A tumbling vessel hangs at one end on a hollow trunnion, with a stirrer's bearing cartridge inside. Distances are from the vessel's middle along the axis. The trunnion is welded into 76.4 mm holes in the cone's end (312 to 315) and in a disc (458 to 466), whose weld may draw it in by 0.2 mm. A 75 mm pillow block stands at 590, its ring from 557 to 634. The cartridge, 63.9 mm in diameter up to 634 (63.7 for its first 20 mm, from 307) and 65.95 from 637 to 686, slides in from outside. An O-ring of 2 mm cord, 64.8 mm across, lies 3 mm from its inner end and must seal against powder. Only two M8 screws, at 645 and 661, fix it endways, so it can be pushed a little too far. The bearing carries 750 N of the vessel's weight, and a chain on the cartridge's shaft pulls 2.8 kN at 722. The trunnion itself may not pass 685. Sixty a year.

The bore has to carry a close-fitting cartridge, survive a weld and let an O-ring pass uncut. I turn it from stainless 304 tube, 76.2 mm outside and 365 mm long, and hone the fit.

Only the first 60 mm is a true 64 mm. Behind it the bore eases to 64.4, so the disc's weld can't grip the cartridge. The last 38 mm opens to 66, so the ring passes the two 8.4 mm screw holes untouched. Tapers join the steps.

Pushed too far, the cartridge slides 3.1 mm before its tail meets a taper, which brings the ring almost to the vessel end. There a 20° lead-in, 1.5 mm long, opens to 65.1 mm and guides it back.

The journal is 74.98 mm. The chain's 2.8 kN, 132 mm outside the bearing, gives 370 Nm, or about 20 MPa in the 5.3 mm wall.

The model, in OpenSCAD:

```openscad
// Idle trunnion, along z: 0 is its vessel end, 307 mm from the vessel's middle, and z points away from the vessel.

$fn = 96;

PED_X = 615;
UCP215_BORE = 75;
UCP215_SHORT = 33.3;
BEARING_X = -25;
JOURNAL_PLAY = 0.02;
DRUM_R = 252;
BAND_X = 140;
CONE_END_R = 80;
CONE_H = DRUM_R - CONE_END_R;  // 45 degrees; spun, with a round knuckle at the small end
TRUNNION_D = 76.2;
TRUNNION_X = BAND_X + CONE_H - 5;
JOURNAL_Z = PED_X + BEARING_X - UCP215_SHORT - 4 - TRUNNION_X;  // room to line the stirrer's sprocket up before the grub screws are set
IDLE_TRUNNION_L = 365;
// the mouth is wider, so that the O-ring passes the screw holes
TRUNNION_BORE = 64;
TRUNNION_MOUTH = 66;
MOUTH_Z = 327;
// behind the land that carries the cartridge, the bore is eased where the sleeve disc's weld draws it in
TRUNNION_LAND = 60;
TRUNNION_RELIEF = 64.4;
// ISO 3601-2, at the land's vessel end; its edges are rounded in polishing
LEAD_IN_L = 1.5;
LEAD_IN_ANGLE = 20;
CARTRIDGE_SCREWS = [338, 354];
CARTRIDGE_SCREW_HOLE = 8.4;

// A round body about z, from its [radius, z] outline.
module turned(outline) {
    rotate_extrude() polygon(outline);
}

function journal(length) =
    let (r = (UCP215_BORE - JOURNAL_PLAY) / 2)
    [[TRUNNION_D / 2, JOURNAL_Z], [r, JOURNAL_Z], [r, length - 1], [r - 1, length]];

function trunnion_mouth() =
    let (r = TRUNNION_MOUTH / 2)
    [[r + 0.5, IDLE_TRUNNION_L], [r, IDLE_TRUNNION_L - 1], [r, MOUTH_Z], [TRUNNION_RELIEF / 2, MOUTH_Z - 4]];

// Its taper leads the O-ring onto the land.
function trunnion_relief() =
    [[TRUNNION_RELIEF / 2, TRUNNION_LAND + 1], [TRUNNION_BORE / 2, TRUNNION_LAND]];

// Leads the O-ring back onto the land when the cartridge has been pushed past its screw holes.
function trunnion_lead_in() =
    let (r = TRUNNION_BORE / 2)
    [[r, LEAD_IN_L], [r + LEAD_IN_L * tan(LEAD_IN_ANGLE), 0]];

module trunnion() {
    turned(concat(
        trunnion_lead_in(),
        [[TRUNNION_D / 2, 0]],
        journal(IDLE_TRUNNION_L),
        trunnion_mouth(),
        trunnion_relief()
    ));
}

module screw_holes() {
    for (z = CARTRIDGE_SCREWS)
        translate([0, 0, z])
            rotate([0, 90, 0])
                cylinder(d = CARTRIDGE_SCREW_HOLE, h = TRUNNION_D);
}

difference() {
    trunnion();
    screw_holes();
}
```
